The power switch of a palm-sized drone sits inside the belly, and a finger has to work it from below. This piece joins the two.
- Datum: middle of the switch's travel; heights from the floor.
- Switch lever: 2.0 x 1.5 mm, pointing down from the switch's body at 22.8 to its tip at 20.8. It slides 2 mm in all, 1 each way, and takes about 2 N.
- Belly wall: from 19 to 20, with a slot 5.4 long and 2.8 wide.
- Posts stand 5.9 to each side along the travel.
- The slot should stay covered at both ends of the travel.
- The switch's own ends stop the movement.
- Fitted to the lever before the switch goes into the body.
- Yearly need: 100,000.

A knob of 2.6 x 2.0 mm reaches through the slot and stands 1.3 mm below the belly, enough for a fingertip. With 2 mm of travel it keeps 0.4 mm of play at each end of the slot, so the switch stops it and the slot never does.

Above the wall a flange of 8.0 x 4.4 mm slides 0.2 mm clear of it. Moved 1 mm either way it still reaches 3.0 mm from the middle on its short side, past the slot's end at 2.7, so the inside is never open. At its far side it reaches 5.0, clear of the posts.

The pocket for the lever is 0.04 mm smaller than the lever each way, a push fit with a 0.4 mm lead-in, and about 1.2 mm of wall surrounds it. It is a plain two-part ABS moulding without side cores.

The model, in CadQuery:

```python
"""Switch cap. Pushed onto the switch's lever; its knob finds the slot wherever the lever stands."""

import cadquery as cq

WALL = 1.0
LEAD_IN = 0.4
WALL_FOOT = 19
BOARD_Z = 26.3
KNOB = (2.6, 2.0)
KNOB_OUT = 1.3
CAP_GRIP = 0.04  # the cap is a push fit on the switch's lever
SLIDE_SWITCH_H = 3.5  # body height, along the lever
SLIDE_SWITCH_LEVER = 2  # how far the lever stands out
SLIDE_SWITCH_LEVER_X = 2  # lever size along the travel
SLIDE_SWITCH_LEVER_Y = 1.5  # lever size across
SLIDE_SWITCH_TRAVEL = 2  # travel from one position to the next
CAP_FOOT = WALL_FOOT + WALL + 0.2
CAP_TOP = BOARD_Z - SLIDE_SWITCH_H - 0.3

flange = (
    cq.Workplane("XY", origin=(0, 0, CAP_FOOT))
    .rect(KNOB[0] + 2 * SLIDE_SWITCH_TRAVEL + 1.4, 4.4)
    .extrude(1.2)
    .edges("|Z")
    .fillet(0.6)
)
socket = (
    cq.Workplane("XY", origin=(0, 0, CAP_FOOT))
    .rect(SLIDE_SWITCH_LEVER_X + 2.4, 3.9)
    .extrude(CAP_TOP - CAP_FOOT)
    .edges("|Z")
    .fillet(0.5)
)
knob = (
    cq.Workplane("XY", origin=(0, 0, CAP_FOOT))
    .rect(*KNOB)
    .extrude(WALL_FOOT - KNOB_OUT - CAP_FOOT)
    .faces("<Z")
    .edges()
    .fillet(0.4)
)
lever = (
    cq.Workplane("XY", origin=(0, 0, BOARD_Z - SLIDE_SWITCH_H - SLIDE_SWITCH_LEVER))
    .rect(SLIDE_SWITCH_LEVER_X - CAP_GRIP, SLIDE_SWITCH_LEVER_Y - CAP_GRIP)
    .extrude(3)
)

cap = flange.union(socket).union(knob).cut(lever)
mouth = cap.faces(">Z").val().innerWires()[0]
cap = cap.newObject(mouth.Edges()).chamfer(LEAD_IN)

result = cap
```
